Top plate of an air-borne carriage. Datum: centre of the underside, (x, y) in mm. Room: 230 x 210 x 20.

- Above: chuck, 50 N, M4 on a 25 mm grid.
- Pad studs M8 x 0.75: (±58, -53), with 17 x 4 mm lock rings on top; (±80, 57), rings below, turned from above.
- Frame bosses below: M5 at (0, ±61) and (0, ±73); 4 mm dowels (±7, -67).
- Magnets, 25 N each: M4 pull screws (±51, -83), (±65, -83), (±8, 89), with M4 push screws 7.5 mm either side in y.
- Screws underneath to reach: (-87.5, -25), (-62.5, -25), (28.5, -17.5), (68.5, -17.5).
- Fixed stop, entering from the right: 10 mm above the underside, y -10 to 42; its buffer meets the table at x 92. Lock screw (103, 36), over a 2 mm gap.
- Cable clamp M4 (-60, 30); stowed tab M4 (0, 89); cable bracket, two M3 in the far edge at x -85 and -74, z 4.
- Earth: from the cable bracket through this plate to the frame bosses. The frame holds a 150 V piezo.

20 a year.

The plate must stay flat between pads up to 160 mm apart. At 18 mm thick and 200 mm deep in aluminium, 50 N in mid-span bends it 50 x 160³ / (48 x 69,000 x 97,000) = 0.6 µm. The two far magnets pull another 50 N there, which makes 1.3 µm. It weighs about 2 kg, which matters on a moving carriage. So I mill it from 6061-T6 plate, 216 x 200 mm, and anodise it. The seats of the cable bracket and of the two frame bosses are masked and stay bare, because the earth passes there and anodising insulates.

All but two of the grid holes are blind, 11 mm deep; those two go through, to reach the screws of the read head below. Five of the 56 places are left out, where studs, magnets and the cable clamp stand. The near studs pass right through, with 18 mm counterbores for their rings. The far ones are tapped from below, with a 4.5 mm hole for the screwdriver. Frame and magnet screws are sunk below the top so that a chuck lies flat. So are the near rings: 4 mm thick in counterbores 4.3 mm deep, they lie 0.3 mm below the top. In counterbores 4 mm deep they would be only just flush, and a ring 0.1 mm too thick would lift the chuck.

For the stop I cut a pocket 12 mm deep into the underside at the right edge. It leaves 6 mm of plate above and the 2 mm gap for the lock. Key holes over the four hidden screws let head and motor be set with the table on.

The model, in build123d:

```python
"""Table."""

from build123d import *

UP = (0, 0, 1)
DOWN = (0, 0, -1)
FAR = (0, 1, 0)
ON, UNDER = (Align.CENTER, Align.CENTER, Align.MIN), (Align.CENTER, Align.CENTER, Align.MAX)
CUT, BOTH = Mode.SUBTRACT, (-1, 1)


def spots(out, points):
    """Mouths of holes, their z axes pointing out of the piece."""
    return [Plane(point, z_dir=out).location for point in points]


def sunk(place, mouths, depth=0):
    """The mouths of a placed piece, followed so deep into their holes."""
    return [place * mouth * Pos(0, 0, -depth) for mouth in mouths]


def seen(place, mouths):
    """The mouths of another piece, from the origin of the piece at this place."""
    return [place.inverse() * mouth for mouth in mouths]


def facing(point, out, along):
    return Plane(point, x_dir=along, z_dir=out).location


METRIC = {3: (0.5, 3.4, 6.2, 5.5, 2.5), 4: (0.7, 4.5, 8.2, 7, 3), 5: (0.8, 5.5, 10, 8.5, 4),
          6: (1, 6.6, 11, 10, 5), 8: (1.25, 9, 14, 13, 6)}
SHEET = 3.04
BED_H = 70
BAR_W = 20
SCALE_Y = 68
X_RANGE = (-10, 202)
COIL_H = 15
COIL_HOLES = spots(UP, [(s * 20, -5.5, COIL_H) for s in BOTH])
HEAD_H = 15
HEAD_BACK = spots(UP, [(s * 12.5, 0, HEAD_H) for s in BOTH])
TABLE_L, TABLE_W, TABLE_T, GRID = 216, 200, 18, 25
TABLE_X, TABLE_Y, TABLE_Z = 328, 93, 98
TABLE = Pos(TABLE_X, TABLE_Y, TABLE_Z)
SPAN = 58  # near pad studs and pairs of magnets, each side of the middle
LIFT_Y = 40
FAR_SPAN = 80
FAR_PAD_Y = 150
STUD_M = 8
RING_T = 4
RING_SEAT = 18
RING_SINK = 0.3  # keeps the near lock rings below the top
JACK = 7.5
PIVOT_Y = 26
OUTRIGGER = 134
PAIR = 6
PULL_SINK = 8
TABLE_HOLES = spots(UP, [(0, PIVOT_Y - TABLE_Y + y + s * PAIR, TABLE_T) for y in (0, OUTRIGGER) for s in BOTH])
HUB_PINS = spots(DOWN, [(s * 7, PIVOT_Y - TABLE_Y, 0) for s in BOTH])
FAR_STUD_HOLES = spots(DOWN, [(s * FAR_SPAN, FAR_PAD_Y - TABLE_Y, 0) for s in BOTH])
LIFT_HOLES = spots(UP, [(s * SPAN, LIFT_Y - TABLE_Y, TABLE_T) for s in BOTH])
NEAR_PULLS = [facing((s * SPAN + t * 7, BAR_W / 2 - TABLE_Y, TABLE_T), UP, FAR) for s in BOTH for t in BOTH]
X_TAB_HOLE = [Pos(0, 89, TABLE_T)]
FAR_PULLS = [X_TAB_HOLE[0] * facing((s * 8, 0, 0), UP, FAR) for s in BOTH]
LEAD_HOLE = [Pos(-60, 30, TABLE_T)]
LOCK_GAP = 2
FRAME_Z = 85
X_TRACK_Y = 81
X_COIL = Pos(TABLE_X + 48.5, X_TRACK_Y, BED_H)
X_HEAD = Pos(TABLE_X - 3 * GRID, SCALE_Y, BED_H)  # a key reaches its screws through two holes of the table's grid
BEAM_Z = 168
BEAM_H = 125
BEAM_TOP = BEAM_Z + BEAM_H
STOP_L = 40
STOP_T = 12
END_STOP_H = 38
BUFFER_OUT = 7
END_EAR = 12
STOP_X = 532
STOPS = [Pos(STOP_X, -1, BEAM_TOP), Pos(STOP_X, 278, BEAM_TOP) * Rot(0, 0, 180),
         Pos(196, 46, BED_H) * Rot(0, 0, -90), Pos(641, 103, BED_H) * Rot(0, 0, 90)]
X_LOCK = [Pos(26, 8, END_STOP_H)]
HOOD = Pos(205, TABLE_Y + TABLE_W / 2, 111.5)
HOOD_HOLES = spots(FAR, [(x, SHEET, -9.5) for x in (38, 49)])


def holes(mouths, d, depth):
    with Locations(*mouths):
        Cylinder(d / 2, depth, align=UNDER, mode=CUT)


def screw_holes(mouths, m, depth, head=0):
    """Clearance holes, counterbored so deep for the head."""
    holes(mouths, METRIC[m][1], depth)
    if head:
        holes(mouths, METRIC[m][2], head)


def jacks(pulls):
    """The two push screws beside a magnet's pull screw."""
    return [pull * Pos(s * JACK, 0, 0) for pull in pulls for s in BOTH]


grid = [((i - 3.5) * GRID, (j - 3) * GRID, TABLE_T) for i in range(8) for j in range(7)
        if (i, j) not in ((1, 0), (1, 1), (6, 0), (6, 1), (1, 4))]
over_head, over_coil = [seen(TABLE, sunk(unit, mouths, FRAME_Z - TABLE_Z - TABLE_T)) for unit, mouths in ((X_HEAD, HEAD_BACK), (X_COIL, COIL_HOLES))]
end_stop = (Pos(X_RANGE[1], 0, 0) * TABLE).inverse() * STOPS[3]
with BuildPart() as table:
    Box(TABLE_L, TABLE_W, TABLE_T, align=ON)
    holes(spots(UP, grid), 4, 11)  # breadboard pattern, M4 at 25
    holes(LIFT_HOLES, STUD_M, TABLE_T)
    holes(LIFT_HOLES, RING_SEAT, RING_T + RING_SINK)
    holes(FAR_STUD_HOLES, STUD_M, 13)
    screw_holes(FAR_STUD_HOLES, 4, TABLE_T)  # for a screwdriver
    screw_holes(TABLE_HOLES, 5, TABLE_T, 6)
    holes(HUB_PINS, 4, 7)
    screw_holes(NEAR_PULLS + FAR_PULLS, 4, TABLE_T, PULL_SINK)
    holes(jacks(NEAR_PULLS + FAR_PULLS) + X_TAB_HOLE + over_head, 4, TABLE_T)
    holes(sunk(Pos(), over_head, TABLE_T - 5) + over_coil, METRIC[3][2], TABLE_T)  # head and coil are set with the table on
    with BuildSketch():  # the end stop passes under the table's edge
        with Locations(end_stop * Pos(END_EAR / 2, STOP_T + BUFFER_OUT, TABLE_Z - BED_H)):
            RectangleRounded(STOP_L + END_EAR + 10, STOP_L, 5, align=(Align.CENTER, Align.MAX))
    extrude(amount=BED_H + END_STOP_H + LOCK_GAP - TABLE_Z, mode=CUT)
    screw_holes(sunk(end_stop, X_LOCK, -TABLE_T), 4, TABLE_T)
    screw_holes(LEAD_HOLE, 4, TABLE_T, 5)
    holes(seen(TABLE, sunk(HOOD, HOOD_HOLES, SHEET)), 3, 9)

result = table.part
```
